- Two of these hold a curved sunshade off a wiper box on an outdoor camera: one stands on the flat top of the box, one on its rear cover, which is level with it.
- The gap between the flat and the shade's underside is 4.3 mm at the crown. The shade is rolled to a radius of 78 mm inside.
- An M3 screw with a 7 mm washer goes down through shade and spacer into the box or its cover.
- The shade weighs 0.4 kg and must not rattle; allow 5 g.
- Sun, hosing and salt air; everything round it is polished stainless.
- 200 a year.

The curve decides the length. A flat-ended spacer 7 mm across meets the rolled sheet at its rim first, where the sheet is 3.5² / (2 × 78) = 0.08 mm lower than at the crown. Nothing else holds the shade up, so it comes to rest on the spacers' rims. At 4.1 mm long, they carry its crown 4.17 mm over the flat, 0.1 mm under the nominal gap, and the screw presses the thin sheet down by up to 0.08 mm more until it sits tight.

The outside matches the 7 mm washer above, so the sheet is gripped between equal faces and does not dish. The bore is 3.2 mm for the M3 screw. The load, 5 g on 0.4 kg, is 20 N, far below what the screw's clamping holds.

It is turned from 304 bar, drilled and parted off in one chucking. Stainless avoids the rust streaks that plain steel would leave on the polished box. In salt air 304 can still stain brown, most of all in the crevices under the shade; hosing with fresh water keeps that down.

The part in FreeCAD (millimetres):

```python
"""Shade spacer. Z points up from the camera housing's axis; the flat that the spacer stands on lies at z = 86.5."""

import FreeCAD as App
import Part
from FreeCAD import Vector

FOIL = 1.21
SHADE_TOP = 92
WIPER_BOX = (56, 86.5)
SHADE_SEAT = SHADE_TOP - FOIL - 0.2

base = Vector(0, 0, WIPER_BOX[1])
height = SHADE_SEAT - WIPER_BOX[1]

spacer = Part.makeCylinder(7 / 2, height, base).cut(Part.makeCylinder(3.2 / 2, height, base))

result = spacer
Part.show(result)
```
